The first of four jaw bases in a self-centring lathe chuck, 2,000 a year, slides in a radial slot 28 mm wide and 31.5 deep, between ribs 19 apart and from 8 to 18 behind the chuck's face, while its nose travels from radius 2.25 to 59. It is driven by a flat spiral of 10 mm pitch, land and groove 5 each, lying 26.05 to 31.5 behind the face from radius 66.5 to 101.5; with the nose at 20, the grooves stand at radii 74, 84 and 94, but a quarter pitch further out in each next slot, so the bases need telling apart. On top, 4.5 before the face, sits a gripping jaw with a 12.7 mm groove, a 19.03 mm cross key 3 high centred 49 from the nose, and M12 screws 27 either side of it, passing on 15 kN amid chips.

With the nose at 20 mm a tooth must stand at 74, so the row starts 4 mm behind the nose. Nine teeth over a 95 mm jaw keep at least two in the spiral over the whole travel.

Each tooth is 4.9 mm thick. Its outer flank has a radius of 65 mm, tighter than the spiral's innermost turn, so it passes everywhere. The flank is thickest 1.6 mm off the middle (10 / 2π), where a spiral touches, and is ground over a band about 9 mm wide. If that band alone carries half the load, the shear is 7,500 / (4.9 × 9) = 170 N/mm². The inner flank is flat.

I mill it from 16MnCr5 bar and case harden it, as teeth and guides both rub. The grooves leave a web of 18.98 mm between the ribs, with run-outs in the corners for the wheel. The tongue is 12.68 mm wide. Bevels of 45° let four noses close, and one dot marks this base.

CAD program (CadQuery, mm):

```python
"""Master jaw 1."""

from math import pi
import cadquery as cq

JAWS = 4
RIB_GAP, RIB_FRONT, RIB_BACK = 19, -8, -18
FIT = 0.02
RUNOUT_W = 2.7
RUNOUT_DEPTH = 0.5
MARK_D = 3
MARK_DEPTH = 0.5
MARK_PITCH = 4
PITCH = 10
SPIRAL_START = 69
OPEN = 20
JAW_L = 95
NOSE_W = 4.5
MASTER_W = 27.5
TOOTH_ROOT, TOOTH_TIP, TOOTH_W, JAW_TEETH = -25.7, -31, 4.9, 9
TOOTH_ROUND, CONTACT = 65, PITCH / 2 / pi  # tighter than any turn of the spiral, which bears so far off the middle
TOOTH_STOCK, TOOTH_RELIEF = 0.1, 40  # the round flank is ground where it bears, and falls away to both ends
NOSE_LEAN = 1 / 2500  # the noses close at their tips first, and lie parallel once the jaws tip under load
SEAT = 4.5
KEY_X = 49
KEY_W = 19.05
SCREW_SPACING = 54
TONGUE_W, TONGUE_H, JOINT_DEPTH = 12.7, 3, 4
SCREW_X = (KEY_X - SCREW_SPACING / 2, KEY_X + SCREW_SPACING / 2)
TONGUE_GAP = 16
JAW_TAP = 19
JAW_DRILL = 23
JAW_TOP = 53.5
SERRATION_W, SERRATION_DEPTH = 2.5, 1
MASTER_SERRATIONS = range(-18, 1, 6)
M12 = (12, 10.2)


def dots(number, x):
    return [(x, (k - (number - 1) / 2) * MARK_PITCH) for k in range(number)]


NOSE = cq.Plane(origin=(0, 0, JAW_TOP), xDir=(0, 1, 0), normal=(1, 0, NOSE_LEAN))


def jaw_blank(bottom, top):
    """Bevels of 45 degrees let the four noses close on one another."""
    return (
        cq.Workplane("XY", origin=(0, 0, bottom))
        .box(JAW_L, MASTER_W, top - bottom, centered=(False, True, False))
        .edges("|Z and <X")
        .chamfer((MASTER_W - NOSE_W) / 2)
    )


def first_tooth(number):
    """Each jaw's teeth lie a quarter pitch further from its nose than those of the jaw before."""
    return (SPIRAL_START + PITCH / 2 - OPEN) % PITCH + (number - 1) * PITCH / JAWS


number = 1

jaw = jaw_blank(TOOTH_ROOT, SEAT + TONGUE_H)

# thickest on the spiral's line of contact
tooth_h = TOOTH_ROOT - TOOTH_TIP
tooth_plane = cq.Workplane("XY", origin=(0, 0, TOOTH_TIP))
tooth = (
    tooth_plane.center(TOOTH_W / 2 - TOOTH_ROUND, CONTACT)
    .circle(TOOTH_ROUND)
    .extrude(tooth_h)
    .intersect(
        cq.Workplane("XY", origin=(TOOTH_W / 2 + TOOTH_STOCK - TOOTH_RELIEF, CONTACT, TOOTH_TIP))
        .circle(TOOTH_RELIEF)
        .extrude(tooth_h)
    )
    .intersect(  # the inner flank is ground flat, not hollow
        cq.Workplane("XY", origin=(-TOOTH_W / 2, 0, TOOTH_TIP))
        .box(2 * TOOTH_W, 2 * MASTER_W, tooth_h, centered=(False, True, False))
    )
)
tooth_blank = jaw_blank(TOOTH_TIP, TOOTH_ROOT)
for k in range(JAW_TEETH):
    jaw = jaw.union(tooth.translate((first_tooth(number) + k * PITCH, 0, 0)).intersect(tooth_blank))

# guide grooves, and the seats beside the tongue
groove_y = (RIB_GAP - FIT) / 2 - RUNOUT_DEPTH
groove_top = RIB_FRONT + FIT / 2
groove_bottom = RIB_BACK - FIT / 2
tongue_y = (TONGUE_W - FIT) / 2
side = (
    cq.Workplane("YZ")
    .polyline(
        [
            (MASTER_W, groove_bottom),
            (MASTER_W, groove_top),
            (groove_y, groove_top),
            (groove_y, groove_top - RUNOUT_W),
            (groove_y + RUNOUT_DEPTH, groove_top - RUNOUT_W),
            (groove_y + RUNOUT_DEPTH, groove_bottom + RUNOUT_W),
            (groove_y, groove_bottom + RUNOUT_W),
            (groove_y, groove_bottom),
        ]
    )
    .close()
    .polyline(
        [
            (MASTER_W, SEAT),
            (MASTER_W, SEAT + TONGUE_H),
            (tongue_y, SEAT + TONGUE_H),
            (tongue_y, SEAT - RUNOUT_DEPTH),
            (tongue_y + RUNOUT_W, SEAT - RUNOUT_DEPTH),
            (tongue_y + RUNOUT_W, SEAT),
        ]
    )
    .close()
    .extrude(JAW_L)
)
jaw = jaw.cut(side).cut(side.mirror("XZ"))

jaw = jaw.cut(cq.Workplane("XY", origin=(KEY_X, 0, SEAT)).box(KEY_W, MASTER_W, 2 * JOINT_DEPTH))

# the tongue is broken at the screws
screw_plane = cq.Workplane("XY", origin=(0, 0, SEAT - RUNOUT_DEPTH))
screws = [(x, 0) for x in SCREW_X]
jaw = jaw.cut(screw_plane.pushPoints(screws).circle(TONGUE_GAP / 2).extrude(2 * TONGUE_H))
jaw = jaw.copyWorkplane(screw_plane).pushPoints(screws).cboreHole(M12[1], M12[0], JAW_TAP, JAW_DRILL)

for z in MASTER_SERRATIONS:
    jaw = jaw.cut(
        cq.Workplane("XY", origin=(0, 0, z))
        .box(2 * SERRATION_DEPTH, MASTER_W, SERRATION_W, centered=(True, True, False))
    )

jaw = jaw.cut(
    cq.Workplane("XY", origin=(0, 0, TOOTH_ROOT))
    .pushPoints(dots(number, first_tooth(number) + PITCH / 2))
    .circle(MARK_D / 2)
    .extrude(MARK_DEPTH)
)

jaw = jaw.cut(cq.Workplane(NOSE).rect(4 * JAW_TOP, 4 * JAW_TOP).extrude(-PITCH))

result = jaw
```
